Background: a 7.5 kg battery lies on the base plate of a delivery robot, and two of these parts keep it down. The battery slides in lengthways beneath them after they are fitted.

Heights are from the plate's top, widths from the battery's centre line.

- The battery is 150 mm wide, and its top is at 141.5.
- Two foam pads per part, 30 × 36 and 6 thick, centred at ±55, press on the battery. They should be squeezed to 4.2.
- The plate has an M5 thread at ±88 for each part.
- Moving wheel parts come in to ±112; cables over the battery run above 155. Thin sensor cables, laid later, pass the legs at ±85, 30 or more up.
- A hard knock or a tipped robot lifts each part with 110 N.
- 2,000 needed a year.

A bridge of bent strip does the whole job: 1.5 mm DC01 steel, 40 mm wide, laser-cut and zinc-plated. The width carries the 36 mm pads with 2 mm to spare on each side.

The underside of the top stands at 141.5 + 4.2 = 145.7 mm, which sets the pads' squeeze without any adjustment. The legs are 152 mm apart inside, so the battery slides through with 1 mm on each side.

Under 110 N each pad pushes with 55 N, 21 mm from the leg. Even taken as a cantilever, the strip sees 55 × 21 / 15 mm³ = 77 MPa, which this steel bears.

The toes turn outward to 97 mm, with a 5.5 mm hole at 88, where a screwdriver reaches past the battery; that stays clear of the wheel parts. The toes are bent first and then the legs. The toes' corners are rounded to 4 mm.

The part in build123d (millimetres):

```python
"""Battery strap. About y = 0; its toes are screwed to the base plate, whose top is at z = 78."""

import math
from build123d import *

BASE_Z = 70
BASE_T = 8
BASE_TOP = BASE_Z + BASE_T
THIN_T = 1.5
CLEAR = {3: 3.4, 4: 4.5, 5: 5.5, 6: 6.6}
BATTERY = (150, 230, 140)
STRAP_W = 40
STRAP_TOE_X = BATTERY[0] / 2 + 22
FOAM = (30, 36, 6)
FOAM_SQUEEZE = 1.8


def tan(angle):
    return math.tan(math.radians(angle))


def both(*places):
    """The places and their mirror images across x = 0."""
    return [(side * x, *rest) for x, *rest in places for side in (-1, 1)]


def peg(at, way, d, length, draft=0):
    """A round peg that starts with diameter d and widens by its draft."""
    place = Plane(origin=at, z_dir=way)
    return Solid.make_cone(d / 2, d / 2 + length * tan(draft), length, place) if draft else Solid.make_cylinder(d / 2, length, place)


def bent(plane, points, width, t, round_ends=(0, -1)):
    """A strip along points in the plane; its metal lies left of the way, and its bends have a radius of t inside."""
    face = [Vector(*p) for p in points]
    lefts = [Vector(0, 0, 1).cross(b - a).normalized() for a, b in zip(face, face[1:])]
    back = [p + (m + n) * (t / (1 + m.dot(n))) for p, m, n in zip(face, lefts[:1] + lefts, lefts + lefts[-1:])]
    with BuildSketch() as section:
        Polygon(*[(p.X, p.Y) for p in face + back[::-1]], align=None)
        for p, q, m, n in zip(face[1:], back[1:], lefts, lefts[1:]):
            for corner, radius in zip((q, p) if m.cross(n).Z > 0 else (p, q), (t, 2 * t)):
                fillet(section.vertices().sort_by_distance(corner)[0], radius)
    with BuildPart() as strip:
        extrude(plane * section.sketch, width / 2, both=True)
        tips = [plane.from_local_coords((face[k] + back[k]) / 2 + Vector(0, 0, side * width / 2)) for k in round_ends for side in (-1, 1)]
        if tips:
            fillet([strip.edges().sort_by(lambda e: (e.center() - tip).length)[0] for tip in tips], 4)
    return strip.part


STRAP_SCREW_X = STRAP_TOE_X - 9
BATTERY_Z = BASE_TOP + THIN_T
STRAP_Z = BATTERY_Z + BATTERY[2] + FOAM[2] - FOAM_SQUEEZE

leg, toe = BATTERY[0] / 2 + 1, STRAP_TOE_X
with BuildPart() as strap:
    add(bent(Plane.XZ, [(-toe, BASE_TOP), (-leg, BASE_TOP), (-leg, STRAP_Z), (leg, STRAP_Z), (leg, BASE_TOP), (toe, BASE_TOP)], STRAP_W, THIN_T))
    add([peg(at, (0, 0, 1), CLEAR[5], THIN_T) for at in both((STRAP_SCREW_X, 0, BASE_TOP))], mode=Mode.SUBTRACT)

result = strap.part
```
